- Keeps the eye lens of an opera glass in its seat and shades the bore in front of it.
- Datum: the lens's flat front rim. Distances run away from the lens, towards the stage.
- Lens: glass, 14.4 mm in diameter with a 0.2 mm chamfer; the middle 12 mm must stay clear.
- Eyepiece: M15 x 0.5 inside thread from 0.5 mm behind the rim to 4.4 mm in front of it. From there a plain 17 mm bore runs to the open end, 11.4 mm from the lens.
- Fitted and tightened through that open end with a two-pronged key. It can be taken out again to clean the lens.
- No load beyond holding a 1.1 g lens without rattle.
- It must not glint. Dry indoor air.
- 3,000 a year.

A snap ring could not be run up gently against glass, so this is a threaded sleeve. I turn it from C360 brass, part it off, slot it and blacken it against glints.

It is threaded M15 over its full length, with a 0.3 mm chamfer at the lens end to start the thread. The 12.5 mm bore clears the lens's 12 mm opening and leaves a bearing ring about 0.75 mm wide on the flat rim.

At 7 mm long it fills all 4.4 mm of thread in front of the lens and stands 2.6 mm out into the 17 mm bore. Its two key slots, 1.6 mm wide and 0.8 mm deep, are therefore in the open, where the key reaches them without touching the eyepiece's thread.

CAD program (FreeCAD, mm):

```python
"""Lens sleeve."""

import FreeCAD as App
import Part
from FreeCAD import Vector

EDGE = 0.3  # broken edges and thread starts
SLEEVE_M = 15
KEY_W, KEY_DEPTH = 1.6, 0.8  # the two slots for the key
SLEEVE_H = 7
SLEEVE_BORE = 12.5
thread = SLEEVE_M
bore = SLEEVE_BORE
height = SLEEVE_H

body = Part.makeCylinder(thread / 2, height)
bottom_edges = [e for e in body.Edges if e.CenterOfMass.z < EDGE]
body = body.makeChamfer(EDGE, bottom_edges)

hole = Part.makeCylinder(bore / 2, height + 2, Vector(0, 0, -1))
slot = Part.makeBox(
    2 * thread, KEY_W, KEY_DEPTH + 1, Vector(-thread, -KEY_W / 2, height - KEY_DEPTH)
)

result = body.cut(hole).cut(slot).removeSplitter()
Part.show(result)
```
